- Connects the roll motor of a camera gimbal to the pitch motor's housing, and leads the wiring between them.
- Datum: roll axis and the roll bell's face; y toward the pitch housing, x to the right as seen from the roll motor with y up, depth measured away from the roll motor.
- Bell: 7.96 mm pilot, 0.8 mm high, with a flat 3.6 mm from the axis facing 30° from +x; M2 threads on a 6.2 mm radius at 30°, 150° and 270°.
- Pitch housing: its end face lies at depth 6.7 mm, y 34.8 to 45.4, 21 mm wide. M2 threads at x ±7, y 41.2; an opening 7 mm wide from y 35.9 to 40.4.
- Wiring: two strands of 1.2 mm from the bell's 4.2 mm bore to that opening. A rubber pad, 11 mm wide and 0.5 mm thick, is glued over them on the arm's outer face.
- The camera turns about a line at depth 36.5 mm with a 30 mm radius, over y below 20.
- Load: 1 N·m in any direction.
- 5,000 a year.

This link is carried in flight and must not flex under the camera, so it is milled from 6061-T6 and anodised. It is 15 mm wide and 3.7 mm thick, or 4.2 mm with the pad, well inside the 6.5 mm that the camera leaves.

A recess with a flat takes the bell's pilot one way only, and three countersunk M2 screws hold it. From the centre a 3.2 mm slot leads the strands into a groove on the outer face, 8 mm wide and 2.5 mm deep. The weakest section runs through the two screw holes nearer the housing, where 1 N·m across the thin way gives about 70 MPa (1000 / 14.3 mm³).

Toward the housing the arm flares to 21 mm and ends in a wedge-shaped foot, thick at the root where bending is greatest and 2.2 mm at the toe. The wires' way follows the slope in four steps, so that it doesn't break through. A tongue astride the wires locates the foot in the opening. Two M2 cap screws, sunk in 4.2 mm bores, clamp it.

The part in CadQuery (millimetres):

```python
"""Roll arm. The origin is on the roll axis at the bell's face; z points toward the roll motor, so depth is -z."""

import math
import cadquery as cq

ROLL_OUT = 36.5  # roll bell face from the pitch axis
PITCH_OUT = 19  # pitch bell face from the roll axis
ROLL_MID = -30
ROLL_CLOCK = 90 - ROLL_MID  # the roll rotor stands one screw hole further round on its arm
M2_CLEAR = 2.2
M2_SINK = 4
TRIAD = (30, 150, 270)  # bell screws
BREAK = 0.15
BELL_PCR = 6.2
PILOT_D, PILOT_H, PILOT_FLAT = 8, 0.8, 3.6  # spigot on the bell; its flat lets a link go on one way only
PLAY = 0.04
PLATE_Z = 15.8
TOP_Z = 26.4
END_Y = 29.8
NECK_W = 21
NECK_BLEND = 3.2
FOOT_SCREW_X, FOOT_SCREW_Z = 7, 22.2
CORNER_R = 1.6
NOTCH_W, NOTCH_Z = 7, 21.4  # the loom's way in
ARM_W, ARM_T, ARM_TIP, FLARE, ARM_BLEND = 15, 3.7, 1, 5, 2.5
FOOT_L, TOE_T, TOE_CHAMFER, FOOT_BORE = TOP_Z - PLATE_Z, 2.2, 1, 4.2
ROLL_ARM = (PITCH_OUT + PLATE_Z, END_Y - ROLL_OUT)
FOOT_GRIP, TONGUE_H, TONGUE_L, RECESS_H = 1.2, 1, 2.6, PILOT_H + 0.1
WAY_W, WAY_Y, WAY_DEPTH = 3.2, 7.5, 2.7  # slot from the shaft to the groove
GROOVE_Y, GROOVE_WIDE, ARM_SKIN = 7.8, 8, 1.2  # groove under the pad
FOOT_WAYS = ((1.5, -2), (2.5, -2.6), (3.6, -3.2), (4.9, -4))  # steps of the loom's way in the foot, 1 mm or more under its slope: how far, floor


def polar(r, angle):
    return r * math.cos(math.radians(angle)), r * math.sin(math.radians(angle))


def circle_of(r, angles):
    return [polar(r, a) for a in angles]


def both(x, y):
    return [(x, y), (-x, y)]


def pilot_seat(clock=0):
    """Takes the bell's spigot with its flat."""
    flat = (
        cq.Workplane("XY")
        .center(0, -PILOT_FLAT - PLAY - PILOT_D / 2)
        .rect(PILOT_D, PILOT_D)
        .extrude(-RECESS_H)
    )
    return (
        cq.Workplane("XY")
        .circle(PILOT_D / 2)
        .extrude(-RECESS_H)
        .cut(flat)
        .edges("|Z")
        .edges("<Y")
        .fillet(CORNER_R)
        .rotate((0, 0, 0), (0, 0, 1), clock)
    )


def arm_outline(reach):
    toe = reach + FOOT_L
    side = [(ARM_W / 2, -ARM_TIP), (ARM_W / 2, reach - FLARE), (NECK_W / 2, reach), (NECK_W / 2, toe - TOE_CHAMFER), (NECK_W / 2 - TOE_CHAMFER, toe)]
    return (
        cq.Workplane("XY")
        .moveTo(-ARM_W / 2, -ARM_TIP)
        .threePointArc((0, -ARM_TIP - ARM_W / 2), side[0])
        .polyline(side[1:] + [(-x, y) for x, y in side[:0:-1]], includeCurrent=True)
        .close()
        .extrude(FOOT_L, both=True)
        .edges("|Z")
        .filter(lambda e: abs(e.Center().y - (reach - FLARE)) < 0.01)
        .fillet(NECK_BLEND)
    )


def slot_along(y0, y1, width, top, depth):
    """A slot on the y axis between the middles of its round ends."""
    return (
        cq.Workplane("XY", origin=(0, (y0 + y1) / 2, top))
        .slot2D(y1 - y0 + width, width, 90)
        .extrude(-depth)
    )


def tongue(reach, sole):
    """Stands in the pitch housing's opening, astride the wires."""
    end = reach + NOTCH_Z - PLATE_Z - PLAY
    return (
        cq.Workplane("XY", origin=(0, end - TONGUE_L / 2, sole))
        .rect(NOTCH_W - PLAY, TONGUE_L)
        .extrude(-TONGUE_H)
        .edges("|Z")
        .fillet(0.4)
    )


def make_arm(reach, sole, clock=0):
    toe, nose = reach + FOOT_L, -ARM_TIP - ARM_W / 2 - 1
    arm = (
        cq.Workplane("YZ")
        .moveTo(nose, -ARM_T)
        .lineTo(reach - ARM_BLEND, -ARM_T)
        .tangentArcPoint((ARM_BLEND, -ARM_BLEND))
        .lineTo(reach, sole)
        .lineTo(toe, sole)
        .lineTo(toe, sole + TOE_T)
        .lineTo(reach, 0)
        .lineTo(nose, 0)
        .close()
        .extrude(NECK_W, both=True)
        .intersect(arm_outline(reach))
        .union(tongue(reach, sole))
    )

    groove_end = reach - ARM_BLEND - GROOVE_WIDE / 2 - 0.5
    arm = arm.cut(slot_along(GROOVE_Y, groove_end, GROOVE_WIDE, -ARM_SKIN, ARM_T))
    for far, floor in FOOT_WAYS:
        arm = arm.cut(slot_along(reach - GROOVE_WIDE / 2, reach + far - WAY_W / 2, WAY_W, floor, -sole))

    rim = PILOT_D / 2 + 1
    arm = (
        arm.cut(pilot_seat(clock))
        .edges(cq.selectors.BoxSelector((-rim, -rim, -0.1), (rim, rim, 0.1), boundingbox=True))
        .chamfer(BREAK)
        .cut(slot_along(0, WAY_Y, WAY_W, 0, WAY_DEPTH))
    )

    under = cq.Plane(origin=(0, 0, -ARM_T), xDir=(-1, 0, 0), normal=(0, 0, -1))
    return (
        arm.copyWorkplane(cq.Workplane(under))
        .pushPoints(circle_of(BELL_PCR, TRIAD))
        .cskHole(M2_CLEAR, M2_SINK, 90)
        .copyWorkplane(cq.Workplane("XY"))
        .pushPoints(both(FOOT_SCREW_X, reach + FOOT_SCREW_Z - PLATE_Z))
        .cboreHole(M2_CLEAR, FOOT_BORE, -sole - FOOT_GRIP)
    )


result = make_arm(*ROLL_ARM, ROLL_CLOCK)
```
